- Carries the motor, angle sensor and gear shafts of a small servo.
- Datum: underside z = 0, middle of the case x = 0.
- Plugs 2 mm into an eight-sided opening of 37.5 x 17.7 mm, corners cut by 4.9; the upper case, 37.32 x 17.52 inside, grips it over the next 1 mm. M1.6 screws, wafer heads 3.2 x 0.5, at (-0.75, ±5.56) and (13.5, ±5.2).
- Motor below, x = -9.3: pilot 4.5 x 1, screws at y = ±5.5, 1.2 peg at x = -15.8, pinion 3.8 across up to z = 3.6.
- Sensor below, x = 9.4: pilot 4 x 3, shaft 3, screws at y = ±5.8, 1.2 peg at x = 13.
- Bearing bore 6, x = 9.4, z = 3.7 to 6.7: 170 N.
- Pin in a 4 mm bush, x = -1.2: 65 N. Wheel on it: 13.6 across, from z = 2.1.
- 2 mm pin, x = -10.2, from z = 4.6: 20 N. Its wheel's hollow: 7.8 across, up to z = 7.45.
- Greased. 20,000 yearly.

So many seats at fixed centres suit one moulding. PA6-GF30 is stiff enough: the bearing post, 5.99 mm outside and about 4 inside, sees 170 N at 1.5 mm above its shoulder, some 15 MPa.

The floor is 1.6 mm thick, raised to 2.6 under the output. A rim 0.9 mm thick stands 3 mm above the underside, so the same outline locates in the lower opening and grips in the upper case. That keeps both ends of the shafts in line.

The second pin stands almost over the motor, so it gets a 7.2 mm tower with the motor pinion running inside. A round recess for the first wheel cuts into the tower and lets the two mesh. It leaves about 0.75 mm of wall beside the pin, the thinnest loaded spot.

The mould parts at the flat underside. Screw heads sink into the floor, clear of the wheel.

CAD program (FreeCAD, mm):

```python
"""Gear deck. Here z = 0 is the seam below the upper case, 2 mm above the deck's underside."""

import FreeCAD as App
import Part
from FreeCAD import Vector
from math import cos, pi, radians, sin, tan

DRAFT = 0.6
LEAD_IN = 0.3
CASE_L = 39.8
CASE_W = 20.0
OUTPUT_X = 9.4
MOUTH_WALL, MOUTH_CORNER, MOUTH_R, MOUTH_DEPTH = 1.15, 4.9, 2.0, 2.0
SPIGOT_PLAY = 0.05
LIP_T = 0.9


class Teeth:
    """Involute teeth."""

    def __init__(self, module, count, shift):
        self.module = module
        self.count = count
        self.shift = shift

    @property
    def tip_d(self):
        return self.module * (self.count + 2 + 2 * self.shift)


def centres(a, b):
    return a.module * (a.count + b.count) / 2


MOTOR_SHIFT = 0.35
SHIFT = 0.4
MOTOR_PINION, FIRST_WHEEL = Teeth(0.3, 10, MOTOR_SHIFT), Teeth(0.3, 44, -MOTOR_SHIFT)
FIRST_PINION, SECOND_WHEEL = Teeth(0.3, 11, SHIFT), Teeth(0.3, 49, -SHIFT)
THIRD_PINION, OUTPUT_WHEEL = Teeth(0.4, 12, SHIFT), Teeth(0.4, 41, -SHIFT)
CENTRE_X = OUTPUT_X - centres(THIRD_PINION, OUTPUT_WHEEL)
SECOND_X = CENTRE_X - centres(FIRST_PINION, SECOND_WHEEL)
MOTOR_X = CENTRE_X - centres(MOTOR_PINION, FIRST_WHEEL)
PIN_D = 2.0
PRESS = 0.02
HUB_PROUD = 0.1
END_PLAY, WHEEL_GAP = 0.1, 0.4  # at each thrust face, and between wheels that pass over each other
FIRST_FACE = 1.2
HAT_H = 5.3
HAT_TOP_T = 1.55
BUSH_D = 4.0
BUSH_FLANGE_T = 0.3
DECK_T, DECK_RIM_TOP, PLINTH_X, PLINTH_TOP = 1.6, 1.0, 3.0, 0.6
DECK_TOP = DECK_T - MOUTH_DEPTH
FIRST_Z = DECK_TOP + BUSH_FLANGE_T + END_PLAY + HUB_PROUD
SECOND_Z = FIRST_Z + FIRST_FACE + WHEEL_GAP
TOWER_D, TOWER_ROOM_D, TOWER_ROOM_TOP, TOWER_FLOOR = 7.2, 4.5, 1.8, 0.8
TOWER_TOP = SECOND_Z + HAT_H - HAT_TOP_T - HUB_PROUD - END_PLAY
UNIT_CLEAR_D, UNIT_SINK_D, MOTOR_SINK, POT_SINK = 1.8, 3.5, 0.7, 0.9
DECK_SEAT_Z = -1.0
PEG_D, PEG_H, PEG_PLAY = 1.2, 1.0, 0.1  # motor and potentiometer each have one peg, and seat one way only
BEARING_W = 3.0
LOWER_BEARING_Z = 1.7
DECK_SHOULDER_D = 7.0
JOURNAL_D = 5.99
MOTOR_SCREW_Y = 5.5
MOTOR_PEG_X = -6.5
POT_SCREW_Y = 5.8
POT_PEG_X = 3.6
POT_PILOT_D = 4.0
CHEEK_PORT_R = 10.2
CHEEK_PORT_ANGLE = 33
END_PORT_X = 13.5
END_PORT_Y = 5.2


def mouth(inset, z):
    """The case's eight-sided opening at height z, drawn smaller by inset on every side."""
    a, b = CASE_L / 2 - MOUTH_WALL - inset, CASE_W / 2 - MOUTH_WALL - inset
    c = MOUTH_CORNER - 2 * inset * tan(pi / 8) / 2**0.5
    r = MOUTH_R - inset
    # centres of the corner arcs in the first quadrant
    x1, y1 = a - r, b - c - r * tan(pi / 8)
    x2, y2 = a - c - r * tan(pi / 8), b - r
    spots = [(x1, y1), (x2, y2), (-x2, y2), (-x1, y1), (-x1, -y1), (-x2, -y2), (x2, -y2), (x1, -y1)]
    arcs = []
    for i, (x, y) in enumerate(spots):
        angles = [(i + step) * pi / 4 for step in (0, 0.5, 1)]
        arcs.append([Vector(x + r * cos(t), y + r * sin(t), z) for t in angles])
    edges = []
    for i, points in enumerate(arcs):
        edges.append(Part.Arc(*points).toShape())
        edges.append(Part.LineSegment(points[2], arcs[(i + 1) % 8][0]).toShape())
    return Part.Face(Part.Wire(edges))


def polar(r, angle):
    return r * cos(angle), r * sin(angle)


def cylinder(d, x, y, bottom, top):
    return Part.makeCylinder(d / 2, top - bottom, Vector(x, y, bottom))


def drafted(d, x, bottom, top, draft):
    """A round boss or room, d wide at its bottom and narrower upwards by the draft angle."""
    height = top - bottom
    return Part.makeCone(d / 2, d / 2 - height * tan(radians(draft)), height, Vector(x, 0, bottom))


def seat(d, x, z, depth):
    """A round seat with a lead-in at its mouth, which is at z."""
    lead_in = Part.makeCone(d / 2, d / 2 + LEAD_IN, LEAD_IN, Vector(x, 0, z - LEAD_IN))
    return cylinder(d, x, 0, z - depth, z - LEAD_IN).fuse(lead_in)


CHEEK_PORTS = [(MOTOR_X + x, y) for x, y in (polar(CHEEK_PORT_R, radians(way * CHEEK_PORT_ANGLE)) for way in (-1, 1))]
END_PORTS = [(END_PORT_X, way * END_PORT_Y) for way in (-1, 1)]
MOTOR_SCREWS = [(MOTOR_X, way * MOTOR_SCREW_Y) for way in (-1, 1)]
POT_SCREWS = [(OUTPUT_X, way * POT_SCREW_Y) for way in (-1, 1)]


def deck_skin():
    """The deck as its upper mould half forms it"""
    deck = mouth(SPIGOT_PLAY, -MOUTH_DEPTH).extrude(Vector(0, 0, MOUTH_DEPTH + DECK_RIM_TOP))
    top_edges = [e for e in deck.Edges if abs(e.CenterOfMass.z - DECK_RIM_TOP) < 1e-6]
    deck = deck.makeChamfer(LEAD_IN, LEAD_IN / 2, top_edges)

    tray = mouth(SPIGOT_PLAY + LIP_T, DECK_TOP)
    deck = deck.cut(tray.extrude(Vector(0, 0, DECK_RIM_TOP - DECK_TOP)))

    plinth = tray.extrude(Vector(0, 0, PLINTH_TOP - DECK_TOP)).common(
        Part.makeBox(CASE_L, CASE_W, PLINTH_TOP - DECK_TOP, Vector(PLINTH_X, -CASE_W / 2, DECK_TOP)))
    deck = deck.fuse(plinth).removeSplitter()

    tower = drafted(TOWER_D, SECOND_X, DECK_TOP, TOWER_TOP, 2 * DRAFT)
    deck = deck.fuse(tower).removeSplitter()

    post_top = LOWER_BEARING_Z + BEARING_W - HUB_PROUD
    shoulder = cylinder(DECK_SHOULDER_D, OUTPUT_X, 0, DECK_TOP, LOWER_BEARING_Z)
    journal = cylinder(JOURNAL_D, OUTPUT_X, 0, LOWER_BEARING_Z, post_top - LEAD_IN)
    journal_end = Part.makeCone(JOURNAL_D / 2, (JOURNAL_D - LEAD_IN) / 2, LEAD_IN,
                                Vector(OUTPUT_X, 0, post_top - LEAD_IN))
    post = shoulder.multiFuse([journal, journal_end]).removeSplitter()
    deck = deck.fuse(post).removeSplitter()

    deck = deck.cut(drafted(FIRST_WHEEL.tip_d + 2 * WHEEL_GAP, CENTRE_X, DECK_TOP, TOWER_TOP, -DRAFT))
    deck = deck.cut(seat(PIN_D - PRESS, SECOND_X, TOWER_TOP, TOWER_TOP - TOWER_ROOM_TOP - TOWER_FLOOR))
    deck = deck.cut(seat(BUSH_D, CENTRE_X, DECK_TOP, DECK_T))

    for spots, top, sink in ((MOTOR_SCREWS, DECK_TOP, MOTOR_SINK), (POT_SCREWS, PLINTH_TOP, POT_SINK),
                             (CHEEK_PORTS, DECK_TOP, DECK_TOP - DECK_SEAT_Z), (END_PORTS, PLINTH_TOP, PLINTH_TOP - DECK_SEAT_Z)):
        for x, y in spots:
            deck = deck.cut(cylinder(UNIT_CLEAR_D, x, y, -MOUTH_DEPTH, top))
            deck = deck.cut(cylinder(UNIT_SINK_D, x, y, top - sink, top))
    return deck.cut(cylinder(PEG_D + PEG_PLAY, MOTOR_X + MOTOR_PEG_X, 0, -MOUTH_DEPTH, DECK_TOP))


part = deck_skin()
for x, d, top in ((MOTOR_X, TOWER_ROOM_D, TOWER_ROOM_TOP), (OUTPUT_X, POT_PILOT_D + 2 * SPIGOT_PLAY, LOWER_BEARING_Z + BEARING_W)):
    part = part.cut(drafted(d, x, -MOUTH_DEPTH, top, DRAFT))
part = part.cut(cylinder(PEG_D + PEG_PLAY, OUTPUT_X + POT_PEG_X, 0, -MOUTH_DEPTH, -MOUTH_DEPTH + PEG_H + LEAD_IN))

result = part.removeSplitter()
Part.show(result)
```
